- Sets the distance and tilt between a telescope's two mirrors, once, at alignment.
- It lies between a flat 46 mm titanium hub and the flat base of a 50 mm aluminium mirror cup.
- From the hub's centre, three M3 screws pass at radius 18.5 mm, 120° apart, and clamp the stack.
- The nominal gap is 1.5 mm. An error of 0.1 mm shifts the focus by 3.5 mm.
- The setting must survive a 7.5 g launch and then cold vacuum without creeping.
- Light passes outside the 50 mm cup.
- One telescope is built a year.

A focus shift of 35 times the error is too much to leave to machining tolerances, so this is a hard shim that is lapped to fit. Lapping it evenly corrects the spacing; lapping it to a slight wedge corrects the tilt.

I use titanium sheet, 2 mm thick. A blank of the nominal 1.5 mm would have nothing to spare: lapping only thins it, so it could never set a wider gap. The program draws the blank before lapping, with 0.5 mm to take off at the nominal gap. Titanium does not creep under the screws as a plastic shim would, and it matches the hub's expansion.

It is one full disc, 46 mm across like the hub. Three separate washers would have to be lapped as a set, and could be mixed up. The disc stays inside the cup's outline and blocks no light. Three 3.4 mm holes clear the screws. The blank is laser-cut; the accuracy comes from the lapping.

The holes alone would let the disc go in at three angles and either face up, and a wedge turned by 120° leaves the tilt worse than no wedge. So the laser also cuts a half-round notch in its edge, 2 mm wide and 1 mm deep, 30° from a screw hole. The notch runs through the full thickness, and lapping cannot take it away. Before the disc is lapped, clamp the stack and scribe a line on the edges of hub and cup at the notch. In any wrong position, turned or upside down, the notch stands at least 60° from that line.

The part in FreeCAD (millimetres):

```python
"""Secondary pad. A hard shim, lapped at alignment for the mirrors' spacing and tilt: 0.1 off it moves the focus by 3.5."""

import math

import FreeCAD as App
import Part
from FreeCAD import Vector

SPIDER_HUB_R = 23
SECONDARY_SHIM_T = 1.5  # the nominal gap
SECONDARY_BLANK_T = SECONDARY_SHIM_T + 0.5  # as cut, with metal to lap off
SECONDARY_SCREW_R = 18.5
MARK_D, MARK_AZ = 2, 60  # a notch midway between the holes' lines of symmetry, so that it shows the face as well as the angle
M3_CLEAR = 3.4


def cos(angle):
    return math.cos(math.radians(angle))


def sin(angle):
    return math.sin(math.radians(angle))


def polar(r, azimuth):
    return r * cos(azimuth), r * sin(azimuth)


def ring_of(r, angles, z=0):
    return [Vector(*polar(r, a), z) for a in angles]


def drill(shape, places, d, depth):
    """Holes that go in along -z from each place."""
    return shape.cut([Part.makeCylinder(d / 2, depth, p, Vector(0, 0, -1)) for p in places])


shim = Part.makeCylinder(SPIDER_HUB_R, SECONDARY_BLANK_T)
shim = drill(shim, ring_of(SECONDARY_SCREW_R, (30, 150, 270), SECONDARY_BLANK_T), M3_CLEAR, SECONDARY_BLANK_T)
shim = drill(shim, ring_of(SPIDER_HUB_R, (MARK_AZ,), SECONDARY_BLANK_T), MARK_D, SECONDARY_BLANK_T)

result = shim.removeSplitter()
Part.show(result)
```
